This is the rear foot of a three-legged rifle rest. It stands on the bench and is turned to level the rest.

- Datum: the bench under the foot, z = 0, in the middle setting.
- The iron boss reaches from z = 7 to 40 mm. It is threaded M10 × 1.5 up to z = 29 and has a 10.5 mm clearance hole above.
- A 6 mm lock ring, M10, lies on the boss.
- The knob's underside is at z = 56. It has an M10 thread 26.5 mm deep. An M5 × 20 screw enters from above, with its head seated at z = 92, and must pull knob and foot together.
- Travel: 10 mm further out, 7 mm further in.
- Load: 250 N down, with a hand leaning on the rest.
- It must not skate on wood or concrete, nor rust in the damp.
- 300 a year.

Base, ring and knob fix the thread at M10, and 250 N on its 8.16 mm root is only about 5 MPa. Corrosion therefore picks the material: 303 stainless, which also turns and threads cleanly from bar.

The screw is 80 mm long. That puts 24 mm of thread in the knob and leaves 2.5 mm before the knob's thread ends, so the top screw can jam the two threads together. The top is tapped M5, 10 mm deep; the M5 × 20 screw reaches 8 mm into it.

The lower 7 mm tapers to a 1 mm flat, which bites into the bench. Under 250 N the flat sees about 320 MPa, so concrete will blunt it a little. The full thread starts level with the boss's underside. Run right in, the screw still has 15 mm of thread in the boss; run right out, it fills all 22 mm.

CAD program (CadQuery, mm):

```python
"""Rear screw."""

import cadquery as cq

PITCH = {3: 0.5, 4: 0.7, 5: 0.8, 6: 1, 8: 1.25, 10: 1.5}  # ISO metric coarse
foot_m, point_l, point_d = 10, 7, 1
rear_screw_l = 80
top_screw_m = 5
top_thread_l = 10


def tapped(body, m, depth):
    """A blind thread, with its tap drill two pitches deeper."""
    return (
        body.faces(">Z").workplane().hole(m, depth)
        .faces(">Z").workplane().hole(m - PITCH[m], depth + 2 * PITCH[m])
    )


screw = (
    cq.Workplane("XZ")
    .polyline([
        (0, 0),
        (point_d / 2, 0),
        (foot_m / 2, point_l),
        (foot_m / 2, rear_screw_l - 1),
        (foot_m / 2 - 1, rear_screw_l),
        (0, rear_screw_l),
    ])
    .close()
    .revolve(360, (0, 0, 0), (0, 1, 0))
)

result = tapped(screw, top_screw_m, top_thread_l)
```
